- The wearer's index finger stump, 20 mm in diameter, works a prosthetic finger through this part, in both directions.
- It hangs from the underside of a steel link. The seat there is flat, 6 mm wide and 8 mm long. One M2 screw comes down through its middle and stands out by 2 mm.
- The stump's axis runs along the link, 4.2 mm to one side of the screw.
- On that same side the band of the next finger's ring comes within 12.3 mm of the stump's axis.
- Force: 58 N up or down (2 N m from the stump at 34.5 mm from the knuckle).
- It must not turn on its screw, and no screw may touch the skin.
- Bare skin, sweat, daily washing; 100 a year, each to the wearer's size.

The stump has to push and pull, so the ring is closed: 20 mm bore, 5 mm wide, with a 1.3 mm wall. The outer radius of 11.3 mm leaves 1 mm to the neighbouring band.

The bore's centre is 4.2 mm to the side, so a plain round band would meet the seat off centre. I brace it with a saddle up to the far edge of the seat. Over the screw there is 3.3 mm of steel above the bore. The screw enters by 2 mm and ends 1.3 mm short of the skin, although its tapped hole runs through.

One screw alone would let the ring turn. A cheek, 1.6 mm thick and 2.6 mm high, stands against the link's side with 0.05 mm of play and prevents that.

Saddle, cheek and band are one piece of 304, milled from a block. A new stump size needs a changed program but no new tool, and the edges are rounded by 0.4 mm. So is the mouth of the tapped hole in the bore, because the bare stump presses on it and a sharp rim would dig into the skin. This rounding starts 2.4 mm below the seat, past the screw's end, so it costs no thread.

The model, in CadQuery:

```python
"""Index ring."""

import math
import cadquery as cq

EDGE_R = 0.4
LEAD_IN = 0.3
SMALL_M = 2.0
SEAT_W = 6
RING_W, RING_WALL, RING_RISE, RING_BLEND = 5, 1.3, 2.4, 2.5
INDEX_BORE = 20
INDEX_OFFSET = 4.2
CHEEK_T, CHEEK_H, CHEEK_PLAY = 1.6, 2.6, 0.05  # keeps a ring from turning on its screw
RING_HOLE = 5.5  # how far the screw's hole runs on past the top of the bore


def polar(r, degrees):
    return cq.Vector(r * math.cos(math.radians(degrees)), r * math.sin(math.radians(degrees)))


def ring_centre(bore_d, rise, offset_by):
    return cq.Vector(offset_by, -rise - bore_d / 2)


def ring_outline(bore_d, rise, offset_by, seat_w):
    """A ring seen along the stump, from the middle of its seat. A cheek at -X clasps the link; an offset ring is braced up to it."""
    centre, outer = ring_centre(bore_d, rise, offset_by), bore_d / 2 + RING_WALL
    cheek = -seat_w / 2 - CHEEK_PLAY - CHEEK_T

    # The brace leaves the ring along two tangents, towards a circle of radius 1 in the cheek's foot.
    brace = cq.Vector(cheek + 1, -1) - centre
    heading = math.degrees(math.atan2(brace.y, brace.x))
    spread = math.degrees(math.acos((outer - 1) / brace.Length))
    top, side = heading - spread, heading + spread

    # The blend between the upper tangent and the end of the seat
    seat_end = cq.Vector(seat_w / 2, 0)
    step = (seat_end - centre).dot(polar(1, top)) - outer
    run = math.sqrt(RING_BLEND**2 - (RING_BLEND - step) ** 2)
    seat_blend = seat_end - polar(step, top) + polar(run, top - 90)

    # The blend between the cheek's outer face and the side tangent
    normal = polar(1, side)
    corner = cq.Vector(cheek, centre.y + (outer - normal.x * (cheek - centre.x)) / normal.y)
    reach = RING_BLEND * math.tan(math.radians(180 - side) / 2)
    side_blend = corner + polar(reach, side + 90)

    return (
        cq.Workplane("XY", origin=(0, 0, -RING_W / 2))
        .moveTo(*(centre + polar(outer, side)).toTuple()[:2])
        .threePointArc(
            (centre + polar(outer, heading + 180)).toTuple()[:2],
            (centre + polar(outer, top)).toTuple()[:2],
        )
        .lineTo(*seat_blend.toTuple()[:2])
        .tangentArcPoint((seat_w / 2, 0), relative=False)
        .lineTo(cheek + CHEEK_T, 0)
        .lineTo(cheek + CHEEK_T, CHEEK_H - LEAD_IN)
        .lineTo(cheek + CHEEK_T - LEAD_IN, CHEEK_H)
        .lineTo(cheek + 1, CHEEK_H)
        .tangentArcPoint((cheek, CHEEK_H - 1), relative=False)
        .lineTo(cheek, corner.y + reach)
        .tangentArcPoint(side_blend.toTuple()[:2], relative=False)
        .close()
        .moveTo(centre.x, centre.y)
        .circle(bore_d / 2)
    )


def ring(bore_d, rise, offset_by, seat_w):
    band = (
        ring_outline(bore_d, rise, offset_by, seat_w)
        .extrude(RING_W)
        .faces("|Z")
        .edges()
        .fillet(EDGE_R)
    )
    hole = cq.Workplane("XZ").circle(SMALL_M / 2).extrude(rise + RING_HOLE)
    # The hole's mouth in the bore is rounded too: the bare stump presses on it.
    mouth = cq.selectors.BoxSelector(
        (-SMALL_M, -rise - RING_HOLE, -SMALL_M), (SMALL_M, -rise, SMALL_M)
    )
    return band.cut(hole).edges(mouth).fillet(EDGE_R)


INDEX_RING = (INDEX_BORE, RING_RISE, INDEX_OFFSET, SEAT_W)

result = ring(*INDEX_RING)
```
